Design the shaft of a vacuum pump rotor that turns at 90,000 rpm. Heights start at the top of the shim above its ball bearing; minus is down.

- Shim 0.3 mm, then bearing, 5 mm bore and 5 mm wide. A nut clamps them from below: 5 mm register from -5.3 to -8.8 mm, M4 thread to -14.3 mm.
- Motor magnet: 8 mm bore, in a 15 mm sleeve, bonded on from 13.5 to 29.5 mm.
- Fixed motor bore: 16.5 mm, from 6.9 to 36.1 mm.
- Aluminium hub and discs: 14.00 mm bores, stacked from 42.5 to 106.5 mm, on 18 mm collars.
- Dry safety bearing: 4 mm bore, from 107.8 to 111.8 mm. The shaft runs 0.15 mm clear and lands in it under shock. As the housing is lowered, it must enter before the last 9.2 mm of travel, where magnets meet. Above the bearing its holder is open, 5 mm or wider, up to 129.3 mm.

In a 1 ms seizure the magnet and sleeve put in 5.4e-7 x 9,425 / 0.001 = 5 Nm. Rotor temperature reaches 120 °C. 1,500 a year.

The bearing, magnet, hub and discs centre on this shaft, so its seats are ground after turning. I chose 420 stainless because it can be hardened at the top journal, which rubs when it lands in the safety bearing.

Diameters step up from the bottom, so the magnet slides on from below and the discs from above. The shim stops on the 7.95 mm seat, the magnet on a 15 mm shoulder and the disc stack on an 18 mm collar.

The disc seat is 14.035 mm, a 0.035 mm shrink in the 14 mm bores. The magnet's seat leaves 0.025 mm a side for adhesive. At its upper end the seizure gives 16 x 5,000 / (π x 7.95³) = 51 MPa of shear.

The journal is 3.7 mm in the 4 mm bearing, and its root is coned to soften the step. Its tip at 119.5 mm enters the bearing 2.5 mm before the magnets meet. An M4 thread takes the nut, with a 3 mm relief behind it.

The model, in OpenSCAD:

```openscad
// Shaft, built up from its lower end: z = 0 here is -14 mm in the brief.
// Heights named _Z and _TOP count from the pump's underside, 24.5 mm below the top of the shim.

$fn = 96;

EDGE = 0.2;  // broken edges
SLIP = 0.05;
DISC_SHRINK = 0.035;
M4_D = 4;
BEARING_BORE = 5;
BEARING_W = 5;
BEARING_Z = 19.2;
SHIM_T = 0.3;
CORE_Z = 38;
CORE_L = 16;
SPINDLE_D = 8;
CAN_D = 15;
SHAFT_Z = 10.5;
SHAFT_D = 14;
SHAFT_COLLAR_D = 18;
SHAFT_COLLAR_Z = 64;
SHAFT_TOP = 131;
JOURNAL_D = 3.7;  // runs 0.15 clear in the safety bearing, and enters it before the magnets meet
JOURNAL_TOP = 144;
SHAFT_RELIEF_D = 3;
SHAFT_RELIEF_Z = 15;
SHAFT_RELIEF_W = 1.5;
HUB_Z = 67;
eps = 0.01;

// Turned contour as [radius, z above origin], from steps of [diameter, top, chamfer].
// Only edges that stand proud of the neighbouring step are chamfered.
function stepped(origin, steps) = [
    for (i = [0 : len(steps) - 1])
        let (
            d = steps[i][0],
            c = steps[i][2],
            low = i == 0 ? 0 : steps[i - 1][1] - origin,
            high = steps[i][1] - origin,
            proud_low = i == 0 || d - steps[i - 1][0] > 2 * c,
            proud_high = i == len(steps) - 1 || d - steps[i + 1][0] > 2 * c
        )
        each concat(
            proud_low ? [[d / 2 - c, low], [d / 2, low + c]] : [[d / 2, low]],
            proud_high ? [[d / 2, high - c], [d / 2 - c, high]] : [[d / 2, high]]
        )
];

// Half section of the shaft, to revolve.
module shaft_section() {
    contour = stepped(SHAFT_Z, [
        [M4_D, SHAFT_RELIEF_Z + SHAFT_RELIEF_W, 0.4],
        [BEARING_BORE, BEARING_Z + BEARING_W + SHIM_T, EDGE],
        [SPINDLE_D - SLIP, CORE_Z + CORE_L, EDGE],
        [CAN_D, SHAFT_COLLAR_Z, EDGE],
        [SHAFT_COLLAR_D, HUB_Z, EDGE],
        [SHAFT_D + DISC_SHRINK, SHAFT_TOP, 0.8],
        [JOURNAL_D, JOURNAL_TOP, 0.7]
    ]);
    root = SHAFT_TOP - SHAFT_Z;

    polygon(concat([[0, 0]], contour, [[0, JOURNAL_TOP - SHAFT_Z]]));

    // cone at the root of the journal
    polygon([
        [0, root - eps],
        [(JOURNAL_D + 1) / 2, root - eps],
        [(JOURNAL_D + 1) / 2, root],
        [JOURNAL_D / 2, root + 0.5],
        [0, root + 0.5]
    ]);
}

module shaft() {
    rotate_extrude()
        difference() {
            shaft_section();
            // thread relief
            translate([SHAFT_RELIEF_D / 2, SHAFT_RELIEF_Z - SHAFT_Z])
                square([(BEARING_BORE - SHAFT_RELIEF_D) / 2, SHAFT_RELIEF_W]);
        }
}

shaft();
```
